A pair of upright rollers steers a 7 mm tether sideways as it leaves a reel; 240 a year are needed. Each turns on a 5 mm stainless pin held at both ends between two frame faces 40 mm apart, and the pins stand 19.4 mm from each other, with the tether running near mid-height between them and allowed no more than 1 mm of side play. If the tether leaves square to one side at its peak pull of 264 N, one roller takes 373 N, in wet and grit; polymer bushes of 5 x 7 x 8 mm are stocked for the pins.

The pin decides this roller. With 373 N at the middle of a 40 mm span, a 5 mm pin would see about 300 MPa. So the roller is a stiff aluminium tube that touches the pin only through a bush at each end. The load then enters the pin some 4 mm from its supports, and its stress falls to about 64 MPa.

- The tube is 12 mm outside and 7 mm inside. Between the bushes it bends at only about 20 MPa.
- Two 12 mm rollers on the given pins leave a 7.4 mm gap, so the tether runs free with 0.4 mm of play.
- At 39.6 mm long it has 0.2 mm clearance at each end.

It is turned from 6061-T6 bar and reamed right through, which puts both bush seats on one axis. Anodising hardens the surface against grit, and the outer edges have 0.5 mm chamfers.

CAD program (CadQuery, mm):

```python
"""Guide roller."""

import cadquery as cq

GUIDE_D = 12
GUIDE_Z = (91, 131)
GUIDE_BUSH = (7, 8)

GUIDE_L = GUIDE_Z[1] - GUIDE_Z[0] - 0.4

result = (
    cq.Workplane("XY")
    .circle(GUIDE_D / 2)
    .circle(GUIDE_BUSH[0] / 2)
    .extrude(GUIDE_L)
    .edges("%CIRCLE")
    .edges(cq.selectors.RadiusNthSelector(-1))
    .chamfer(0.5)
)
```
